The pen arm of a chart recorder swings between two of these, one from each side; 600 a year. Distances are from the middle of the arm, along the pivot axis.

The arm is nylon. Its ends are at 11.9 mm, each with a 2.0 mm bore, 4 mm deep. The carriage has a pillar from 12.5 to 19.5 mm, tapped M3 through, with a 2.4 mm lock nut outside it. The arm must fall freely under its own few grams, with a little end play that can be set by hand and then locked. A careless hand may push the arm with 5 N at one pivot. No oil, damp air.

The arm has to fall under a few grams, so the pivot must never pinch it. A conical point would squeeze the nylon if it were driven in too far. I use a parallel tip instead, 1.96 mm in diameter and 3 mm long, with 0.04 mm of clearance.

When the tip is 2.8 mm deep in its bore, the end of the M3 thread stands 0.2 mm off the arm. That is the end play on each side, and the lock nut keeps it. A screw driven in 0.4 mm further, less than a turn, takes up the play of both sides, and the chamfered end of its thread then pinches the arm after all. So the arm must be seen to fall freely once the nuts are tight. The thread is 10.5 mm long, enough for the pillar, the nut and some adjustment. A 2.2 mm relief ends it, and a knurled 6 mm head turns it by hand.

Brass C360 turns cleanly at this size and runs dry against nylon. A 5 N push acts about 1.6 mm from the root of the tip and gives 11 MPa.

CAD program (FreeCAD, mm):

```python
"""Pivot screw. z runs outward from the end of the tip, which sits 9.1 mm from the middle of the arm."""

import FreeCAD as App
import Part
from FreeCAD import Vector

PIVOT_D = 2
PIVOT_SCREW = [(PIVOT_D - 0.04, 3, 0.2), (3, 10.5, 0.6), (2.2, 2), (6, 3)]


def length(steps):
    return sum(step[1] for step in steps)


def contour(steps):
    """The corners (radius, z) of a stepped outside, with every outer edge chamfered."""
    corners, z = [], 0
    radii = [0, *(step[0] / 2 for step in steps), 0]
    for (_, long, *size), before, r, after in zip(steps, radii, radii[1:], radii[2:]):
        first, last = (max(0, min(size[0] if size else 0.3, r - other)) for other in (before, after))
        corners += [(r - first, z), (r, z + first), (r, z + long - last), (r - last, z + long)]
        z += long
    return list(dict.fromkeys((round(r, 3), round(z, 3)) for r, z in corners))


outside = PIVOT_SCREW

corners = [(0, 0), *contour(outside), (0, length(outside)), (0, 0)]
profile = Part.Face(Part.makePolygon([Vector(r, 0, z) for r, z in corners]))
result = profile.revolve(Vector(0, 0, 0), Vector(0, 0, 1), 360)

Part.show(result)
```
